A suit's hand control rides on a strap that runs down the wearer's left side. This part closes the control's case from behind and fixes it to the strap.

- Strap: polyester webbing, 25 mm wide and 1.5 mm thick, running lengthwise behind the case. It must not be cut or pierced, and the control must be movable along it when the suit is fitted.
- Case: 44 × 40 mm with 6 mm corners. Two 2.9 mm screws enter it from behind on its short centreline, 16.5 mm either side of the middle. Its back is open over 40.8 × 26 mm, so only its two end walls, 1.6 mm thick, cross the webbing.
- The wearer strikes a stop button on the front and tugs on a cord at one end. Neither may shift or twist the control.
- It lies against clothing, so it should be thin.
- 200 suits a year, one in each.

The strap itself can be the fixing if it is squeezed between case and back. On each long side a rail, 24 mm long and 1 mm high, meets the case and sets the gap. The gap is 0.5 mm less than the webbing's 1.5 mm, and the rails stop the screws from crushing it further. Loosening the screws frees the control to slide.

The rails stand 27 mm apart, 1 mm clear of the webbing on either side, so they also keep the control in line with the strap when its cord is tugged. The screws pass through the rails by 3.4 mm holes, beside the webbing.

The plate is 1.6 mm thick and has the case's outline and 6 mm corners. At 200 a year it is milled from aluminium 6061, with its edges broken so that they chafe neither strap nor clothing, and anodised black. It weighs 8 g, 5 g more than in PA12.

A plate printed in PA12, with rails 1.2 mm high, wouldn't hold the control against a hard tug. The case's end walls press on the webbing 9.2 mm beyond the rails, and there such a plate bends away: in PA12 (1700 MPa), 0.3 mm takes at most 3 × 1700 × 13.7 × 0.3 / 9.2³ = 27 N at each end. With friction of 0.25 on both faces at both ends, the control would slip at 27 N or less, and a snagged cord can pull 50 N.

To hold 50 N, each end wall must press with 50 N. Aluminium (69000 MPa) is 40 times as stiff at the same 1.6 mm. Even if the plate bends all the way from its screws, 21.2 mm from the end walls, 50 N moves its ends by at most 50 × 21.2³ / (3 × 69000 × 13.7) = 0.17 mm, and the webbing stays squeezed by at least 0.33 mm. Whether it then pushes back with 50 N, a tug on the fitted strap has to prove; if the control slips, the rails are milled lower.

The model, in FreeCAD:

```python
"""Control back."""

import FreeCAD as App
import Part
from FreeCAD import Vector

CLEAR = {2: 2.4, 2.5: 2.7, 3: 3.4, 4: 4.5, 5: 5.5}
WALL = 1.6
CONTROL_L = 44
CONTROL_W = 40
CONTROL_SCREW_Y = 16.5


def block(xs, ys, zs):
    size = [abs(b - a) for a, b in (xs, ys, zs)]
    return Part.makeBox(*size, Vector(min(xs), min(ys), min(zs)))


def drill(piece, z, points, diameter, depth):
    """Holes from a face at height z down into the piece."""
    holes = [Part.makeCylinder(diameter / 2, depth, Vector(x, y, z), Vector(0, 0, -1))
             for x, y in points]
    return piece.cut(holes)


# The grip is half the rails' height: they let the screws squeeze the 1.5 mm webbing to 1 mm
CONTROL_GRIP, CONTROL_SCREWS = 0.5, [(0, -CONTROL_SCREW_Y), (0, CONTROL_SCREW_Y)]


def make_control_back():
    plate = block((-CONTROL_L / 2, CONTROL_L / 2), (-CONTROL_W / 2, CONTROL_W / 2),
                  (-CONTROL_GRIP - WALL, -CONTROL_GRIP))
    corners = [e for e in plate.Edges if abs(e.Length - WALL) < 0.01]
    piece = plate.makeFillet(6, corners)
    for side in (-1, 1):
        piece = piece.fuse(block((-12, 12), (side * 13.5, side * CONTROL_W / 2),
                                 (-CONTROL_GRIP, CONTROL_GRIP)))
    piece = piece.removeSplitter()
    return drill(piece, CONTROL_GRIP, CONTROL_SCREWS, CLEAR[3], 2 * WALL)


result = make_control_back()
Part.show(result)
```
